- Middle gear of a small toy gearbox: takes the drive from one gear and passes it on at 3.5:1 in each mesh.
- Runs on a fixed 2 mm steel pin. Both neighbours turn on one axis, 11.25 mm away.
- Heights from the gearbox's outer face:
  - driven by a 10-tooth pinion, z = 5.75 to 8.6, profile shift +0.4;
  - drives a 35-tooth wheel, z = 2.7 to 5.6, shift −0.4;
  - a wheel of 9.28 mm tip radius turns on the neighbours' axis at z = 8.6 to 10.4 and must not be touched;
  - fixed thrust faces at z = 2.45 and 10.8.
- All teeth: module 0.5, 20°.
- About 350 rpm; 0.02 N·m when the motor stalls. Greased, and quiet enough for a living room.
- 80,000 a year.

Acetal runs on steel with little wear and moulds fine teeth, so wheel and pinion are one piece with no joint to slip.

The wheel has 35 teeth, z = 6.2 to 8, which leaves 0.6 mm to the wheels above and below. The pinion has 10 teeth. Standard ones would be undercut, so they are shifted by +0.4; the wheel gets −0.4, and the centre distance stays 11.25 mm. At stall a pinion tooth carries 0.02 / 0.0025 = 8 N.

The hub has to pass the neighbouring wheel's rim, which comes within 11.25 − 9.28 = 1.97 mm of this axis. At 3.75 mm diameter it clears by 0.1 mm. It runs up to z = 10.65, so the gear has a long bearing and 0.3 mm of end play in all.

The 2.1 mm bore has a lead-in for the pin. A recess thins the wheel to a 1.1 mm web. The gate sits in a pocket 0.5 mm deep in the hub's end, so its scar cannot rub on the thrust face.

CAD program (CadQuery, mm):

```python
"""Second gear."""

import math
import cadquery as cq

WEB = 1.1
DRAFT = 1
CHAMFER = 0.3
MODULE, PRESSURE_ANGLE, BACKLASH = 0.5, 20, 0.1
PINION_TEETH = 10
WHEEL_TEETH = 35
PINION_SHIFT = 0.4
PINION_ADDENDUM = 0.85
OUTPUT_Z = (2.7, 5.6)
SECOND_Z = (6.2, 8)
POST_TOP = 10.8
GEAR_PLAY = 0.15
GEAR_RECESS_D = 13.4
GEAR_BORE = 2.1
GEAR_HUB_D, GATE_POCKET_W, GATE_SINK = 3.75, 1.4, 0.5


def polar(length, angle):
    return length * math.cos(math.radians(angle)), length * math.sin(math.radians(angle))


def teeth(count, shift, faces, addendum=1.0):
    """Involute spur teeth between two faces, with a tooth on +x."""
    pitch, pressure = MODULE * count / 2, math.radians(PRESSURE_ANGLE)
    base, root, tip = pitch * math.cos(pressure), pitch + MODULE * (shift - 1.25), pitch + MODULE * (shift + addendum)
    thick = MODULE * (math.pi / 2 + 2 * shift * math.tan(pressure)) - BACKLASH / 2

    def half_angle(r):
        roll = math.acos(min(base / r, 1))
        return math.degrees(thick / (2 * pitch) + math.tan(pressure) - pressure - math.tan(roll) + roll)

    start = max(base, root)
    radii = [start, (2 * start + tip) / 3 + 0.1, tip]
    outline = cq.Workplane("XY", origin=(0, 0, faces[0])).moveTo(*polar(start, -half_angle(start)))
    for k in range(count):
        angle, ahead = 360 * k / count, 360 * (k + 1) / count
        up, down = ([polar(r, angle + side * half_angle(r)) for r in radii] for side in (-1, 1))
        outline = outline.threePointArc(up[1], up[2]).lineTo(*down[2]).threePointArc(down[1], down[0])
        if root < base:
            outline = outline.lineTo(*polar(root, angle + half_angle(start)))
            outline = outline.lineTo(*polar(root, ahead - half_angle(start)))
        if k < count - 1:
            outline = outline.lineTo(*polar(start, ahead - half_angle(start)))
    return outline.close().extrude(faces[1] - faces[0])


part = teeth(WHEEL_TEETH, -PINION_SHIFT, SECOND_Z)
part = part.union(teeth(PINION_TEETH, PINION_SHIFT, (OUTPUT_Z[0] - 0.1, SECOND_Z[0]), PINION_ADDENDUM))

recess_floor = SECOND_Z[0] + WEB
recess_depth = SECOND_Z[1] - recess_floor
recess = cq.Solid.makeCone(
    GEAR_RECESS_D / 2,
    GEAR_RECESS_D / 2 + recess_depth * math.tan(math.radians(DRAFT)),
    recess_depth,
    cq.Vector(0, 0, recess_floor),
)
part = part.cut(cq.Workplane(obj=recess))

hub_top = POST_TOP - GEAR_PLAY
hub = cq.Workplane("XY", origin=(0, 0, SECOND_Z[0])).circle(GEAR_HUB_D / 2).extrude(hub_top - SECOND_Z[0])
part = part.union(hub)
part = part.cut(cq.Workplane("XY").circle(GEAR_BORE / 2).extrude(POST_TOP))
part = part.faces(">Z").edges(cq.selectors.RadiusNthSelector(0)).chamfer(CHAMFER)

# keeps the gate's scar off the post
pocket_depth = GEAR_PLAY + GATE_SINK
narrowing = 2 * pocket_depth * math.tan(math.radians(DRAFT))
pocket = (
    cq.Workplane("XY", origin=(GEAR_HUB_D / 2, 0, POST_TOP - pocket_depth))
    .rect(GEAR_HUB_D - narrowing, GATE_POCKET_W - narrowing)
    .workplane(offset=pocket_depth)
    .rect(GEAR_HUB_D, GATE_POCKET_W)
    .loft(ruled=True)
)
part = part.cut(pocket)

result = part
```
